A robot's 510 mm scrubbing disc has to be centred and driven from a gearbox shaft, and must be found by feel when the deck comes down on it. With the disc's upper face as zero, the 20 mm shaft has its shoulder at +15 mm and ends at -10.5 with a 6 mm key and an M6 end screw on a 32 mm washer; the disc has a 60.4 mm bore and lies against a rubber ring of 76 × 60 × 4 mm, three headed 12 mm pegs with M6 threads in their tops stand on a 90 mm circle at +4 and reach down to -14, and four gearbox screw heads on a 100 mm circle reach down to +12.6. It passes up to 34 N m in dirty water, the disc may lie 10 mm off centre at pick-up, and the volume is 500 a year.

Finding the disc comes first. The nose is a cone that grows from 38 to 60 mm over 13 mm of height, so it catches a disc lying up to 11 mm aside. A 60 mm cylinder above the cone then keeps the disc centred.

The flange is 112 mm wide and 7 mm thick. It backs the rubber ring and holds the pegs, which take 34 / (3 × 0.045) = 252 N each. Its top ends 1.6 mm below the gearbox's screw heads. The peg screws pass under those heads at every turn, so their heads are countersunk flush.

The keyed bore is 26 mm long. Below it the nose is opened to 34 mm, which hides the end washer and screw inside. At 34 N m the key bears on the aluminium with about 97 MPa.

All of this is round, so the hub is turned, drilled for the pegs and broached.

CAD program (build123d, mm):

```python
"""Brush hub. Its cone finds a brush that lies 11 aside, and has brought it to about 1 from centre before the pegs touch.
z = 0 is the floor under the bristles; the disc's upper face, the brief's zero, is at z = 55."""

import math
from build123d import *

def polar(centre, r, angle):
    return centre[0] + r * math.cos(math.radians(angle)), centre[1] + r * math.sin(math.radians(angle))


def circle_of(count, d, z=0, start=0):
    return [Pos(*polar((0, 0), d / 2, start + 360 * k / count), z) for k in range(count)]


CLEAR = {3: 3.4, 4: 4.5, 5: 5.5, 6: 6.6, 8: 9}  # ISO 273 medium
SUNK_HEAD_D = 2.24 * 6  # ISO 10642 M6
AXLE_D = 20
KEY = (6, 6, 20)
KEY_IN_HUB = 2.8
BRISTLE_H = 35
BLOCK_T = 20
DECK_Z = 77
DECK_T = 5
DRIVER_D = 112
DRIVER_T = 7
DRIVER_PCD = 90
PILOT_D = 60
PILOT_L = 30
CUSHION = (76, 4)
DRIVER_Z = BRISTLE_H + BLOCK_T
FLANGE_Z = DRIVER_Z + CUSHION[1]
DRIVE_PEGS, PEG_SCREWS = (circle_of(3, DRIVER_PCD, z, 60) for z in (FLANGE_Z, FLANGE_Z + DRIVER_T))


def between(x=(-1000, 1000), y=(-1000, 1000), z=(-100, 1400)):
    """A block by its limits."""
    return Solid.make_box(x[1] - x[0], y[1] - y[0], z[1] - z[0], Plane((x[0], y[0], z[0])))


def half_section(*corners):
    """A turned piece's section from its corners, each a diameter and a height."""
    return Face(Wire.make_polygon([(d / 2, 0, z) for d, z in corners]))


def keyway(z0, z1):
    """DIN 6885 keyway of a hub on a 20 mm shaft."""
    return between((0, AXLE_D / 2 + KEY_IN_HUB), (-KEY[0] / 2, KEY[0] / 2), (z0, z1))


HUB_Z = (DRIVER_Z - 11, DECK_Z - DECK_T - 2)

(low, high), tip, top = HUB_Z, FLANGE_Z - PILOT_L, FLANGE_Z + DRIVER_T
with BuildPart() as hub:
    revolve(half_section((AXLE_D, low), (34, low), (34, tip), (38, tip), (PILOT_D, tip + 13), (PILOT_D, FLANGE_Z), (DRIVER_D - 1, FLANGE_Z), (DRIVER_D, FLANGE_Z + 0.5), (DRIVER_D, top - 0.5), (DRIVER_D - 1, top),
                         (40, top), (40, high), (AXLE_D + 1, high), (AXLE_D, high - 0.5)), Axis.Z)
    add(keyway(low, high), mode=Mode.SUBTRACT)
    with Locations(*PEG_SCREWS):
        CounterSinkHole(CLEAR[6] / 2, SUNK_HEAD_D / 2, DRIVER_T, 90)

result = hub.part
```
